This part is the lower half of a floor robot's charging dock, which stands against a wall on four feet 1 mm high. From the middle of the dock's front, measured back, sideways and up from the floor, a cap 2.5 mm thick sits on it at 50 mm, with an outline through (0, 0), (-9.5, ±63.5), (32, ±76.5) and (49.5, 0), and screw bosses that end 82 mm up at (13.5, ±60.5). Over its lowest 2.2 mm the cap's wall is cut back from inside to 1.25 mm. A window 2 mm thick fills the middle 108 mm of the cap's front and stands on this part too, with its gate's mark on its lower edge. The part also holds a 0.2 kg block of 47 × 30 × 25 mm with two 5.5 mm holes for screw posts, at (-15, 8) and (15, -8) from its middle along its own length and width, and an M8 power socket whose plug comes from below and whose cord leaves to either side. The robot's round back, 162 mm in radius about an axis 178 mm in front, must be stopped about 1 mm past its place; it pushes the dock's contacts with 1.4 N, 72 mm up, and the rear feet end 43 mm back. Needed: 100,000 a year.

The push at the contacts wants to tip the dock backwards, so the weight belongs in front. The block's centre lies 4.5 mm back. About the feet's rear edge it resists 2 N × 38.5 ÷ 72 = 1.1 N; the dock's own 2 N or so adds some 0.6 N.

The block hangs in a well inside a buffer, 54 mm wide, that stands out from the front. The buffer's face has a radius of 162.8 mm about the robot's axis, so it meets the robot's back over its width.

The plug hangs in a bay, 28 mm wide and open at the back, under the socket's 8.3 mm hole. A channel 7 mm wide runs from side to side for the cord. Nothing then sticks out towards the wall.

ABS is injection moulded. The floor and most inner walls are 2.5 mm thick, the outer walls 2.9 mm, as the base stands 0.4 mm proud of the cap. Draft takes the buffer's walls from 2 mm at the foot to 3 mm at the top, and the wall between well and bay from 2.5 to 3.4 mm. The towers' walls are 1.5 mm. Every hollow opens up or down, so no slides are needed. Two hollow towers take the screws up to the cap. A 2 mm lip centres the cap.

The part in FreeCAD (millimetres):

```python
"""Dock base."""

import math
import FreeCAD as App
import Part
from FreeCAD import Vector


def both(*points):
    """Each point, on the left and on the right side."""
    return [(x, side * y) for x, y in points for side in SIDES]


SIDES = (-1, 1)
DRAFT = 0.6
THICK = 2.5
WALL = 2
CORNER_R, ROOT_R = 1, 0.5  # inside corners between walls, and at the roots of ribs
CLEAR = 3.2
SMALL_BOSS_D = 4.6
SMALL_PILOT = 1.8
WELL_D, WELL_BORE = 9.2, 6.2  # hollow screw towers, at their top
BODY_R = 162
BALLAST_SIZE = (47, 30, 25)
BALLAST_HOLES = [(-15, 8), (15, -8)]
DOCK_X, DOCK_FRONT, DOCK_BACK, DOCK_DEPTH, DOCK_CORNER = 178, (-9.5, 63.5), (32, 76.5), 49.5, 6
DOCK_FOOT_Z = 1
DOCK_SEAM_Z = 50
DOCK_WINDOW_HALF = 54
DOCK_NOTCH, DOCK_STEP = (24, 31, 9), 0.4  # the cord's channel runs under the dock from side to side; the base stands proud of the cap
DOCK_TOWERS = both((13.5, 60.5))
DOCK_TOWER_Z = 82
JACK = (36, 0)
JACK_Z = 44
PLUG_BAY_HALF = 14
BUFFER_R, BUFFER_HALF, DOCK_BALLAST = BODY_R + 0.8, 27, (4.5, 0)  # with the drafts of both, the robot meets the buffer 1.1 after its place, with the contacts at a third of their yield
DOCK_BALLAST_POSTS = [(DOCK_BALLAST[0] + y, x) for x, y in BALLAST_HOLES]


def outward(at, start, end, centre):
    """The outward normal of a side, straight or around a centre, of an outline that runs counterclockwise."""
    right = Vector(end.y - start.y, start.x - end.x, 0)
    if centre is None:
        return right.normalize()
    normal = (at - centre).normalize()
    return normal if normal.dot(right) > 0 else normal * -1


def rounded(corners, r):
    """An outline with round corners, as a function that gives its edges at an inset and a height.
    Each corner is the centre of its rounding, with the centre of the arc to the next corner, or None for a straight side."""
    def outline(inset, z):
        up, reach = Vector(0, 0, z), r - inset
        sides = []
        for i, (start, centre) in enumerate(corners):
            end = corners[(i + 1) % len(corners)][0]
            sides.append((start, end, centre, outward(start, start, end, centre), outward(end, start, end, centre)))
        curves = []
        for i, (start, end, centre, n0, n1) in enumerate(sides):
            n2 = sides[(i + 1) % len(sides)][3]
            a, b, c = start + n0 * reach, end + n1 * reach, end + n2 * reach
            if centre is None:
                curves.append(Part.LineSegment(a + up, b + up))
            else:
                middle = centre + Vector((a - centre).Length, 0, 0)
                curves.append(Part.Arc(a + up, middle + up, b + up))
            middle = end + (n1 + n2).normalize() * reach
            curves.append(Part.Arc(b + up, middle + up, c + up))
        return [curve.toShape() for curve in curves]
    return outline


def rect(x0, x1, y0, y1, r=0):
    if r:
        return rounded([(Vector(x1 - r, y0 + r, 0), None), (Vector(x1 - r, y1 - r, 0), None),
                        (Vector(x0 + r, y1 - r, 0), None), (Vector(x0 + r, y0 + r, 0), None)], r)

    def outline(inset, z):
        a, b, c, d = x0 + inset, x1 - inset, y0 + inset, y1 - inset
        points = [Vector(a, c, z), Vector(b, c, z), Vector(b, d, z), Vector(a, d, z)]
        return [Part.makeLine(points[i - 1], points[i]) for i in range(4)]
    return outline


def middle_of(edge):
    """The parameter halfway along the edge."""
    return edge.getParameterByLength(edge.Length / 2)


def level(among, z):
    """Those of the edges that lie at height z."""
    return [edge for edge in among
            if all(abs(p.z - z) < 0.001 for p in [v.Point for v in edge.Vertexes] + [edge.valueAt(middle_of(edge))])]


def in_order(among):
    """A fillet comes out the same each time only if its edges are in the same order."""
    return sorted(among, key=lambda edge: [round(v, 2) for v in edge.valueAt(middle_of(edge))])


def upright(among):
    return in_order(edge for edge in among if abs(edge.tangentAt(middle_of(edge)).z) > 0.9)


def new_edges(solid, parts):
    """The edges of the solid in which its parts meet: those on no edge of the parts."""
    old = Part.makeCompound([edge for part in parts for edge in part.Edges if not edge.Degenerated])
    return [edge for edge in solid.Edges if not edge.Degenerated
            and old.distToShape(Part.Vertex(edge.valueAt(middle_of(edge))))[0] > 0.001]


def side_face(edge, other):
    """The plane or cone between an edge of an outline and the same edge at the other end."""
    a, b = [edge.valueAt(t) for t in (edge.FirstParameter, edge.LastParameter)]
    c, d = [other.valueAt(t) for t in (other.FirstParameter, other.LastParameter)]
    if isinstance(edge.Curve, Part.Circle):
        angle = math.degrees(edge.LastParameter - edge.FirstParameter)
        return Part.makeLine(a, c).revolve(edge.Curve.Center, edge.Curve.Axis, angle)
    return Part.Face(Part.makePolygon([a, b, d, c, a]))


def drafted(outline, z0, z1, draft=DRAFT, r=0):
    """The outline extruded from z0, where it has its size, to z1, where r rounds it. It narrows by the draft on its way."""
    start = outline(0, z0)
    end = outline(abs(z1 - z0) * math.tan(math.radians(draft)), z1)
    faces = [side_face(edge, other) for edge, other in zip(start, end)]
    faces += [Part.Face(Part.Wire(start)), Part.Face(Part.Wire(end))]
    shell = Part.Shell(faces)
    if shell.Volume < 0:  # its faces look inward
        shell.reverse()
    solid = Part.Solid(shell)
    if r:
        solid = solid.makeFillet(r, level(solid.Edges, z1))
    return solid


def cones(d, centres, z0, z1, draft=DRAFT):
    """Round posts or bores with diameter d at z0. They narrow by the draft on their way to z1; a negative draft widens them."""
    end_r = d / 2 - abs(z1 - z0) * math.tan(math.radians(draft))
    (low, low_r), (high, high_r) = sorted([(z0, d / 2), (z1, end_r)])
    return [Part.makeCone(low_r, high_r, high - low, Vector(x, y, low)) for x, y in centres]


def round_roots(solid, parts, r):
    """Rounds the corners in which the parts of the solid meet."""
    return solid.makeFillet(r, in_order(new_edges(solid, parts)))


def holes(d, centres, z0, z1):
    return [Part.makeCylinder(d / 2, z1 - z0, Vector(x, y, z0)) for x, y in centres]


def meet(start, way, centre, r):
    """Where the line from start along way crosses the circle around the centre."""
    d = start - centre
    along = d.dot(way)
    return start + way * (math.sqrt(along ** 2 - d.dot(d) + r ** 2) - along)


def dock_outline(inset=0):
    (fx, fy), (bx, by) = DOCK_FRONT, DOCK_BACK
    front_r = (fx ** 2 + fy ** 2) / (2 * abs(fx))
    back_r = ((DOCK_DEPTH - bx) ** 2 + by ** 2) / (2 * (DOCK_DEPTH - bx))
    front, back = Vector(-front_r, 0, 0), Vector(DOCK_DEPTH - back_r, 0, 0)
    way = Vector(bx - fx, by - fy, 0).normalize()
    start = Vector(fx, fy, 0) + Vector(way.y, -way.x, 0) * DOCK_CORNER
    f = meet(start, way, front, front_r + DOCK_CORNER)
    b = meet(start, way, back, back_r - DOCK_CORNER)
    return rounded([(Vector(b.x, -b.y, 0), back), (b, None), (f, front), (Vector(f.x, -f.y, 0), None)], DOCK_CORNER - inset)


def buffer_block():
    block = drafted(rect(-30, DOCK_NOTCH[0], -BUFFER_HALF, BUFFER_HALF), DOCK_SEAM_Z, DOCK_FOOT_Z)
    robot = cones(2 * BUFFER_R, [(-DOCK_X, 0)], DOCK_SEAM_Z, DOCK_FOOT_Z, -DRAFT)[0]
    robot.rotate(Vector(-DOCK_X, 0, 0), Vector(0, 0, 1), 180)  # keeps the cone's seam off the buffer
    return block.cut(robot)


def buffer_outline(inset, r):
    """The buffer's outline with its corners rounded."""
    away = inset + r
    robot = Vector(-DOCK_X, 0, 0)
    y = BUFFER_HALF - away
    f = meet(Vector(0, y, 0), Vector(1, 0, 0), robot, BUFFER_R + away)
    x = DOCK_NOTCH[0] - away
    return rounded([(Vector(x, -y, 0), None), (Vector(x, y, 0), None), (f, robot), (Vector(f.x, -y, 0), None)], r)


def dock_rooms(more=0):
    """What opens downward: the ballast's well, the plug's bay and the cord's channel."""
    (x0, x1, top), r = DOCK_NOTCH, CORNER_R + more
    return [drafted(buffer_outline(THICK - more, CORNER_R + r), DOCK_FOOT_Z, DOCK_SEAM_Z - THICK + more, r=0 if more else ROOT_R),
            drafted(rect(x0 - 3 * more, 70, -PLUG_BAY_HALF - more, PLUG_BAY_HALF + more, CORNER_R + r), DOCK_FOOT_Z, JACK_Z + more, r=r),
            drafted(rect(x0 - more, x1 + more, -90, 90), DOCK_FOOT_Z, top + more, r=r)]


def dock_hollow():
    hollow = drafted(dock_outline(THICK), DOCK_SEAM_Z + 2, DOCK_FOOT_Z + THICK, r=THICK / 2)
    for room, r in zip(dock_rooms(THICK), (CORNER_R, CORNER_R, ROOT_R)):
        parts = [hollow, room]
        hollow = round_roots(hollow.cut(room).removeSplitter(), parts, r)
    return hollow


def make_dock_base():
    base = drafted(dock_outline(-DOCK_STEP), DOCK_SEAM_Z, DOCK_FOOT_Z)
    base = base.makeChamfer(0.6, level(base.Edges, DOCK_FOOT_Z))

    lip = Part.Face(Part.Wire(dock_outline(1.35)(0, DOCK_SEAM_Z))).extrude(Vector(0, 0, 2))
    window = Part.makeBox(20, 2 * (DOCK_WINDOW_HALF + 4), 2, Vector(-15, -DOCK_WINDOW_HALF - 4, DOCK_SEAM_Z))
    base = base.fuse(lip.cut(window)).removeSplitter()

    parts = [base, buffer_block()]
    base = parts[0].fuse(parts[1]).removeSplitter()
    base = base.makeFillet(CORNER_R, upright(new_edges(base, parts)))

    base = base.cut(dock_hollow()).removeSplitter()
    base = base.cut(dock_rooms()).removeSplitter()
    base = base.cut(drafted(rect(0.4, WALL + 1, -5, 5), DOCK_SEAM_Z, DOCK_SEAM_Z - 0.5, 10))  # clears the mark of the window's gate
    base = base.cut(holes(8.3, [JACK], JACK_Z, JACK_Z + THICK))

    # The posts end 0.2 short of the ballast's far face, so that the screws' washers clamp it.
    root = DOCK_SEAM_Z - THICK
    end = root - (BALLAST_SIZE[2] - 0.2)
    base = base.fuse(cones(SMALL_BOSS_D, DOCK_BALLAST_POSTS, end, root, -DRAFT)).removeSplitter()
    base = base.cut(cones(SMALL_PILOT, DOCK_BALLAST_POSTS, end, end + 12))

    towers = cones(WELL_D, DOCK_TOWERS, DOCK_TOWER_Z, DOCK_FOOT_Z + 1, -DRAFT)
    parts = [base] + towers
    base = round_roots(base.fuse(towers).removeSplitter(), parts, CORNER_R)
    base = base.cut(cones(WELL_BORE, DOCK_TOWERS, DOCK_TOWER_Z - WALL, DOCK_FOOT_Z, -DRAFT))
    base = base.cut(holes(CLEAR, DOCK_TOWERS, DOCK_FOOT_Z, DOCK_TOWER_Z))
    return base.removeSplitter()


result = make_dock_base()
Part.show(result)
```
